The underside of the right outer wing panel of an unmanned aircraft: 1988 mm long, chord tapering from 540 to 300 mm, leading edge swept back 120 mm. Coordinates start at the root's leading edge, outward and aft. The hinge line of flap and aileron runs from 460 mm aft at the root to 340 at the tip. Two servos, each 44 x 60 mm in plan, go in from below. They are centred 418 and 1412 mm out along that line, 89 and 80 mm ahead of it, and their lids are screwed on a 65 x 52 mm pattern. A 9 mm air-data probe leaves the leading edge at 858 mm. Ribs, spar and stringers support flat fields up to 78 mm wide against 1.3 kPa. Skin temperature reaches 55 °C; 20 a year.

Nearly two metres of thin, tapered surface has to come out the same 20 times a year, so I vacuum form it in one piece from polycarbonate and rout the openings. It needs no lengthwise joint, and the material is well within its range at 55 °C.

With fields of 78 mm, a 1.3 mm sheet is enough: 0.0013 × 78²/(2 × 1.3²) = 2.3 MPa under the air load.

The rear edge is cut 2.5 mm ahead of the hinge line, which leaves the flap and aileron free to swing down. Each servo bay is a 53 × 64 mm opening with 5 mm corners, just larger than the servo on its mount. Four 3.2 mm holes round each bay take the lid's screws, 6 mm clear of the opening's long edges to their centres.

A round-ended notch, 10 mm wide and 7 mm deep, clears the probe. Only half of the probe's hole is needed here, because the upper skin has the other half.

CAD program (CadQuery, mm):

```python
"""Panel lower right."""

import math
import cadquery as cq

BUTT = 0.09  # half the glue line between two mouldings
ROOT_CHORD, TIP_CHORD, TIP_SWEEP = 540, 300, 120
PANEL_SPAN = 1988
THICKNESS, CAMBER, BELLY_SLOPE, EDGE = 0.118, 0.032, 0.035, 1.4  # a flat-bottomed section
SKIN = 1.3
FLAP_CHORD = 80
PROBE_X = 858
ROD_LENGTH = 70
TRAY_OPENING, TRAY_HOLES = (53, 64, -21.5, -10), [(x, y) for x in (-54, 11) for y in (-36, 16)]
HINGE_GAP = 3
FLAP_HORN = 440
BELLY_ANGLE = math.degrees(math.atan(BELLY_SLOPE))
HINGE_SWEEP = math.degrees(math.atan((ROOT_CHORD - TIP_CHORD - TIP_SWEEP) / PANEL_SPAN))


def spread(a, b, steps):
    return [a + (b - a) * k / steps for k in range(steps + 1)]


def wing_top(y, chord):
    """Height of the upper surface over the chord; at the hinge line it is the same for every chord."""
    def plain(y, chord):
        u = y / chord
        half = 5 * THICKNESS * (0.2969 * u ** 0.5 - 0.126 * u - 0.3516 * u ** 2 + 0.2843 * u ** 3 - 0.1036 * u ** 4)
        return chord * (half + CAMBER * 4.6 * u * (1 - u) * (1 - 0.3 * u)) + EDGE * u
    hinge = chord - FLAP_CHORD
    lift = plain(ROOT_CHORD - FLAP_CHORD, ROOT_CHORD) - plain(hinge, chord)
    return plain(y, chord) + lift * ((y / hinge) ** 2 if y < hinge else (chord - y) / FLAP_CHORD)


def flat_flank(y, chord, slope, nose):
    """A flank that is flat behind its round nose."""
    return (EDGE + slope * (chord - y)) * math.sqrt(1 - max(1 - y / (nose * chord), 0) ** 2)


def wing_foil(chord):
    return lambda y: wing_top(y, chord), lambda y: -flat_flank(y, chord, BELLY_SLOPE, 0.2)


def flank_points(height, end, depth, steps=28):
    """(y, z) along one flank from the nose to end, depth under the surface."""
    points = [(depth, 0)]
    for y in (end * t ** 2.4 for t in spread(0, 1, steps)[1:]):
        slope = (height(y) - height(y * 0.999)) / (y * 0.001)
        inward = depth * math.copysign(1, height(y)) / math.hypot(1, slope)
        points.append((y + inward * slope, height(y) - inward))
    return points[:-1] + [(end, points[-1][1] + slope * (end - points[-1][0]))]


def foil_wire(foil, end, depth=0):
    """A section in the plane x = 0, cut square at end: arcs and lines."""
    flanks = [[cq.Vector(0, y, z) for y, z in flank_points(height, end, depth)] for height in foil]
    edges = []
    for points in flanks:
        for a, b, c in zip(points[::2], points[1::2], points[2::2]):
            if (b - a).cross(points[-1] - a).Length / (points[-1] - a).Length < 0.003:
                edges.append(cq.Edge.makeLine(a, points[-1]))
                break
            edges.append(cq.Edge.makeThreePointArc(a, b, c))
    return cq.Wire.assembleEdges([*edges, cq.Edge.makeLine(flanks[0][-1], flanks[1][-1])])


def panel_at(x):
    """Leading edge and chord of an outer panel."""
    return TIP_SWEEP * x / PANEL_SPAN, ROOT_CHORD + (TIP_CHORD - ROOT_CHORD) * x / PANEL_SPAN


def panel_body(depth=0, past=0):
    (root, inner), (tip, outer) = panel_at(0), panel_at(PANEL_SPAN)
    ends = [
        foil_wire(wing_foil(chord), chord, depth).moved(cq.Location((x, nose, 0)))
        for x, nose, chord in ((-past, root, inner), (PANEL_SPAN + past, tip, outer))
    ]
    return cq.Workplane(obj=cq.Solid.makeLoft(ends, True))


HINGE_Z = wing_top(ROOT_CHORD - FLAP_CHORD, ROOT_CHORD) - SKIN - 3
FLAP_LINE = cq.Location((0, ROOT_CHORD - FLAP_CHORD, HINGE_Z), (0, 0, 1), -HINGE_SWEEP)  # on an outer panel: x along the hinge
FLAP_UNDERSIDE = cq.Location((0, 0, -HINGE_Z - EDGE - BELLY_SLOPE * FLAP_CHORD), (1, 0, 0), BELLY_ANGLE)  # from the hinge line
FLAP_TRAY = FLAP_LINE * FLAP_UNDERSIDE * cq.Location((FLAP_HORN, -ROD_LENGTH - 9, 0))  # the flap only goes down: its servo's arm leans aft
AILERON_TRAY = FLAP_LINE * FLAP_UNDERSIDE * cq.Location((PANEL_SPAN / 2 + FLAP_HORN, -ROD_LENGTH, 0))


def plan(at, points):
    """Points (x, y) of a frame, seen from above."""
    return [(at * cq.Location((x, y, 0))).toTuple()[0][:2] for x, y in points]


def tray_opening(tray):
    width, length, x, y = TRAY_OPENING
    points = [(x + a * width / 2, y + b * length / 2) for a, b in ((-1, -1), (1, -1), (1, 1), (-1, 1))]
    return cq.Workplane().polyline(plan(tray, points)).close().extrude(100, both=True).edges("|Z").fillet(5)


def tray_screws(tray):
    return cq.Workplane(cq.Plane(tray)).workplane(offset=-2).pushPoints(TRAY_HOLES).circle(3.2 / 2).extrude(6)


def panel_cutouts():
    """Seen from above: the flaps' place, the probe's notch and the servo bays."""
    edge, nose = -HINGE_GAP + 0.5, panel_at(PROBE_X)[0]
    flaps = (
        cq.Workplane(cq.Plane(FLAP_LINE))
        .moveTo(-30, edge)
        .rect(PANEL_SPAN + 70, 200 - edge, centered=False)
        .extrude(100, both=True)
    )
    notch = (
        cq.Workplane()
        .moveTo(PROBE_X - 5, nose - 20)
        .rect(10, 27, centered=False)
        .extrude(100, both=True)
        .edges("|Z").edges(">Y")
        .fillet(4.9)
    )
    return [flaps, notch, tray_opening(FLAP_TRAY), tray_opening(AILERON_TRAY)]


def make_panel_lower_left():
    below = cq.Workplane(origin=(-3000, -10, -100)).box(6000, ROOT_CHORD + 10, 100 - BUTT, centered=False)
    skin = panel_body().cut(panel_body(SKIN, 1)).intersect(below)
    for cutout in panel_cutouts():
        skin = skin.cut(cutout)
    for tray in (FLAP_TRAY, AILERON_TRAY):
        skin = skin.cut(tray_screws(tray))
    return skin


result = make_panel_lower_left().mirror("YZ")
```
